For the root of a moving arm: a floor under its motor that also drags a cable chain.

- Datum: top of the bracket's deck, x along the arm, y = 0 on its centre line.
- Bracket: deck ends at x 97 mm; M5 threads at x 73 and 89, y ±47.
- Motor: x 125 to 226, underside at 14 mm height.
- Covers: M4 screws through their front wall at x 90 (heights 14 and 37), 128 and 236 (height 14), and through the end wall at y 0, height 14. The front wall's inside is at y −63.5 and leans in by 1°; the end wall's is at about x 256.5.
- Chain end: M5 screws at x 138 and 204, y 72.
- A box for spare cable hangs below on M3 screws at x 115 and 199, y −48 and −8; the motor's leads rise from it.
- Load: a hand, 150 N down at x 236, y 0.
- Two earth points; 200 a year.

The tray sticks out about 160 mm past the bracket, and a hand may lean on its far end. Where the cable window begins, at x 122, that makes 150 × 0.114 = 17 N m. A flat 3 mm sheet with the window cut out would see over 100 MPa there and sag. A front flange, 45 mm high, brings it down to roughly 10 MPa. The hand pushes 62 mm behind that flange, so it also twists the sheet, by 150 × 0.062 = 9.3 N m. That adds about 20 MPa of shear, which S235 carries easily.

The same flange takes the covers' front screws, so it leans in by 1° to lie flat on their wall. A small ear, 14 mm wide, does this at the end.

A tongue runs back to y 89 and carries the chain's end. The window, 72 × 40 mm with 8 mm corners, lets the motor's leads rise from the box below.

S235 sheet, 3 mm thick, is laser cut and bent. Clinch nuts take the covers, chain and earth screws. It is tumbled so that no edge cuts a cable, then powder coated. A spot round each earth hole is masked on top, at least 9 mm across, because the ring terminal needs bare metal.

The model, in CadQuery:

```python
"""Motor tray. The floor under the Y motor, with a tongue that drags the X chain; z = 0 is the arm bracket's deck"""

import math
import cadquery as cq

CLEARANCE = {3: 3.4, 4: 4.5, 5: 5.5, 6: 6.6, 8: 9.0}
CLINCH_HOLE = {4: 5.4, 5: 6.4}
Y_WIDTH = 132
HUNG_T = 3
SHELL, DRAFT = 2.5, 1  # wall and draft of the mouldings
LEAN = math.tan(math.radians(DRAFT))
COS, SIN = math.cos(math.radians(DRAFT)), math.sin(math.radians(DRAFT))

# Motor tray
X_MIN, X_MAX = 66, 246
BACK = 62
FLANGE, FLANGE_FROM = 45, 69
TONGUE = (117, 222.5, 89)
WINDOW = (122, 194, -52, -12)
EARTH, BOND = (218, -44), (103, 48)
BOLTS = [(x, y) for x in (73, 89) for y in (-47, 47)]
EAR_W, EAR_H = 14, 22

# What is screwed to it
SLACK_BOX_SCREWS = [(x, y) for x in (115, 199) for y in (-48, -8)]
BRACKET_SCREWS = [(138, 72), (204, 72)]  # the moving end bracket of the X chain
ROOT_COVER_SCREWS = [(90, 37), (90, 14)]  # x, z
MOTOR_COVER_SCREWS = [(128, 14), (236, 14)]
MOTOR_COVER_END, BULGE, END_SCREW = 256, 3, 14


def end_wall(z):
    """The x of the motor cover's inside, in the middle of its end."""
    return MOTOR_COVER_END + BULGE - SHELL - z * LEAN


def near(*point):
    return cq.selectors.NearestToPointSelector(point)


t, front = HUNG_T, SHELL - Y_WIDTH / 2
middle = (FLANGE_FROM + X_MAX) / 2

# The floor and its front flange, bent to an inside radius t
tray = (
    cq.Workplane("YZ", origin=(FLANGE_FROM, 0, 0))
    .polyline([
        (front + FLANGE * LEAN, FLANGE),
        (front, 0),
        (BACK, 0),
        (BACK, t),
        (front + t * LEAN + t / COS, t),
        (front + FLANGE * LEAN + t * COS, FLANGE - t * SIN),
    ])
    .close()
    .extrude(X_MAX - FLANGE_FROM)
    .edges(near(middle, front + t, t)).fillet(t)
    .edges(near(middle, front, 0)).fillet(2 * t)
)

side = cq.Workplane("XY", origin=(X_MIN, front + 2.5 * t, 0)).box(
    FLANGE_FROM - X_MIN, BACK - front - 2.5 * t, t, centered=False
)

# The ear at the end of the motor cover
ear = (
    cq.Workplane("XZ", origin=(0, EAR_W / 2, 0))
    .polyline([
        (X_MAX, 0),
        (end_wall(0), 0),
        (end_wall(EAR_H), EAR_H),
        (end_wall(EAR_H) - t * COS, EAR_H - t * SIN),
        (end_wall(t) - t / COS, t),
        (X_MAX, t),
    ])
    .close()
    .extrude(EAR_W)
    .edges(near(end_wall(0) - t, 0, t)).fillet(t)
    .edges(near(end_wall(0), 0, 0)).fillet(2 * t)
)

tongue = (
    cq.Workplane("XY", origin=(TONGUE[0], 0, 0))
    .box(TONGUE[1] - TONGUE[0], TONGUE[2], t, centered=False)
    .edges("|Z and >X and >Y").fillet(3)
    .edges("|Z and <X and >Y").fillet(12)
)

window = (
    cq.Workplane("XY", origin=(WINDOW[0], WINDOW[2], 0))
    .box(WINDOW[1] - WINDOW[0], WINDOW[3] - WINDOW[2], t, centered=False)
    .edges("|Z").fillet(8)
)

tray = tray.union(side).union(ear).union(tongue).cut(window)

# Holes in the floor
floor = cq.Workplane("XY", origin=(0, 0, t))
tray = tray.copyWorkplane(floor).pushPoints(BOLTS).hole(CLEARANCE[5])
tray = tray.copyWorkplane(floor).pushPoints(SLACK_BOX_SCREWS).hole(CLEARANCE[3])
tray = tray.copyWorkplane(floor).pushPoints(BRACKET_SCREWS).hole(CLINCH_HOLE[5])
tray = tray.copyWorkplane(floor).pushPoints([EARTH, BOND]).hole(CLINCH_HOLE[4])

# Holes square to the leaning flange and ear
flange_face = cq.Workplane(cq.Plane(origin=(0, front, 0), xDir=(1, 0, 0), normal=(0, -1, LEAN)))
tray = (
    tray.copyWorkplane(flange_face)
    .pushPoints([(x, z / COS) for x, z in ROOT_COVER_SCREWS + MOTOR_COVER_SCREWS])
    .hole(CLINCH_HOLE[4], t + 1)
)
ear_face = cq.Workplane(
    cq.Plane(origin=(end_wall(END_SCREW), 0, END_SCREW), xDir=(0, 1, 0), normal=(1, 0, LEAN))
)
tray = tray.copyWorkplane(ear_face).pushPoints([(0, 0)]).hole(CLINCH_HOLE[4], t + 1)

result = tray
```
